This is the floor of a core clamp on a coil winder's table, and 200 are needed a year. Take the clamp's centre line as x = 0 and measure y rearward. Two lever posts stand on it at x ±57, y 122, and a slider guide is held at x ±11.7, y 148; M5 screws from below run through all four into a plate above. The slide underneath is flat, spans x -31 to 65 and y 72 to 168, and holds the base by M5 screws from below at x -20 and 30, y 108 and 138. The slider runs along y over the top face. A pin on it must meet a stop face at y 172, and its size screw one at y 100. Each lever post takes up to 240 N sideways.

The base has to hold two posts that stand well apart, one of them 26 mm beyond the slide that carries it. I use S235 plate 9.53 thick, cut to 130 × 72 and nickel plated. The width leaves 8 mm outside each post's axis. The front and rear edges lie at y 100 and 172, so they are the slider's two stop faces and no stop blocks are needed.

The four upper screws come from below, where the slide lies flat against the plate. Their heads therefore sit in 9.5 counterbores 7 deep, 2 mm below the face, with 2.5 mm of plate left under each head. The four holes for the slide's screws are tapped M5 right through, which gives the full plate thickness for thread. All holes are made in one set-up, so that the four upper screws meet their threads in the plate above. The posts' spacing decides whether both levers close alike, but this base does not set it: its 5.5 holes leave an M5 screw 0.25 mm of play to each side. The threads above place the posts, so the close tolerance on the spacing belongs there.

CAD program (build123d, mm):

```python
"""Clamp base."""

from functools import cache
from build123d import *

def span(size, middle=0):
    return (middle - size / 2, middle + size / 2)


def grid(xs, ys):
    return [(x, y) for y in ys for x in xs]


FLAT_10 = 9.53
CLEAR = {3: 3.4, 4: 4.5, 5: 5.5, 6: 6.6, 8: 9, 10: 11}
COUNTERBORE = {4: 7.5, 5: 9.5, 8: 15}
PIVOT = (57, 122)
CLAMP_BASE_W, CLAMP_BASE_Y = 130, (100, 172)
CLAMP_SCREWS, CLAMP_SCREW_SUNK = grid((-20, 30), (108, 138)), 7
GUIDE_SCREWS = grid((-11.7, 11.7), (148,))


def rod(d, z0, z1, *spots, mode=Mode.ADD):
    with Locations(*[(*at, (z0 + z1) / 2) for at in spots or [(0, 0)]]):
        Cylinder(d / 2, abs(z1 - z0), mode=mode)


def drill(d, z0, z1, *spots):
    rod(d, z0, z1, *spots, mode=Mode.SUBTRACT)


def outline(points, radius=0):
    if sum(a[0] * b[1] - b[0] * a[1] for a, b in zip(points, [*points[1:], points[0]])) < 0:
        points = points[::-1]
    with BuildSketch() as sketch:
        Polygon(*points, align=None)
        if radius:
            fillet(sketch.vertices(), radius)
    return sketch.sketch


def oblong(xs, ys, radius=0):
    return outline([(xs[0], ys[0]), (xs[1], ys[0]), (xs[1], ys[1]), (xs[0], ys[1])], radius)


PIVOTS = grid((PIVOT[0], -PIVOT[0]), (PIVOT[1],))


@cache
def make_clamp_base():
    with BuildPart() as base:
        extrude(oblong(span(CLAMP_BASE_W), CLAMP_BASE_Y, 2), FLAT_10)
        drill(5, 0, FLAT_10, *CLAMP_SCREWS)
        drill(CLEAR[5], 0, FLAT_10, *PIVOTS, *GUIDE_SCREWS)
        drill(COUNTERBORE[5], 0, CLAMP_SCREW_SUNK, *PIVOTS, *GUIDE_SCREWS)
    return base.part


result = make_clamp_base()
```
